All supplies enter a robot through the back of a cast box on its base. Design the panel that closes the box and carries the connections.
- Box: rear face 218 wide and 161 high, with M5 threads on a 200 x 143 rectangle and, inside them, a foam gasket in a rebate. The opening is 206 x 149 with 36 mm corner radii.
- To carry from outside: two cable sockets (cut-out 82 x 35, flange 113 x 43, M4 screws on 103 x 32), one battery case (body 58 square, flange 78 square, M4 screws on 68 square), and one M12 bulkhead air fitting, which a nut holds from inside.
- To carry inside: a 70 x 38 circuit board on four press-in standoffs (4.2 mm holes on 62 x 30), and one M4 earth screw.
- Plugs are pushed and pulled by hand. Nobody can reach behind with a spanner once it is wired.
- 2,000 a year, all sizes in mm.

Flanges decide the layout. The two sockets lie one above the other on one side, 45 mm apart, which leaves 2 mm between their flanges. The battery case stands beside them with 1.5 mm to spare. Air fitting and board take the strip above, and the earth screw the space below the battery.

The plate is 4 mm S235, 216 x 160, which keeps it 1 mm inside the box's edge at the sides and below, and about flush with it at the top. This thickness also gives an M4 thread more than five turns. All sockets and the battery case therefore screw straight into the plate, with no nuts behind. Only the air fitting, in its plain 12.5 mm hole, needs one. That nut must be tightened on the bench with thread lock, before the wiring goes in, because no spanner reaches it afterwards.

Laser cutting makes the outline, three windows and plain holes in one pass; drilling and tapping follow. Four M5 screws at the corners pull it metal to metal onto the box, so the gasket's squeeze depends on its rebate and not on the fitter. The standoffs press into soft steel, which suits them.

The part in CadQuery (millimetres):

```python
"""Connector plate. Y points up from the base's underside, 7 below the plate's lower edge; Z = 0 is the outer face, and Z points into the box."""

import cadquery as cq

CENTRE = (0, 0)
CLEAR = {3: 3.4, 4: 4.5, 5: 5.5, 6: 6.6, 8: 9, 10: 11, 12: 13.5, 16: 18}


def four(width, height, about=CENTRE):
    return [(about[0] + i * width / 2, about[1] + j * height / 2) for i, j in ((1, 1), (-1, 1), (-1, -1), (1, -1))]


def centred(width, height, radius, about, thickness):
    """A block with round corners, from Z = 0 up."""
    return cq.Workplane("XY").center(*about).rect(width, height).extrude(thickness).edges("|Z").fillet(radius)


BOX_MIDDLE = (0, 86.5)
PLATE_SCREWS = four(200, 143, BOX_MIDDLE)
POWER_SOCKET_AT, SIGNAL_SOCKET_AT, BATTERY_AT, BOARD_AT, AIR_INLET_AT, EARTH_AT = (-43, 42), (-43, 87), (54, 62), (30, 130), (-60, 122), (34, 21)
SOCKET_CUTOUT = (82, 35)
SOCKET_SCREWS = four(103, 32, POWER_SOCKET_AT) + four(103, 32, SIGNAL_SOCKET_AT)
BATTERY_SCREWS, BOARD_SCREWS = four(68, 68, BATTERY_AT), four(62, 30, BOARD_AT)
THICKNESS = 4

plate = centred(216, 160, 10, (0, 87), THICKNESS)

# windows
plate = (
    plate
    .cut(centred(*SOCKET_CUTOUT, 3, POWER_SOCKET_AT, THICKNESS))
    .cut(centred(*SOCKET_CUTOUT, 3, SIGNAL_SOCKET_AT, THICKNESS))
    .cut(centred(59, 59, 8, BATTERY_AT, THICKNESS))
)

# plate screws, air inlet, threads and standoff holes
result = (
    plate
    .faces(">Z").workplane(origin=(0, 0, 0))
    .pushPoints(PLATE_SCREWS).hole(CLEAR[5])
    .pushPoints([AIR_INLET_AT]).hole(12.5)
    .pushPoints(SOCKET_SCREWS + BATTERY_SCREWS + [EARTH_AT]).hole(4)
    .pushPoints(BOARD_SCREWS).hole(4.2)
)
```
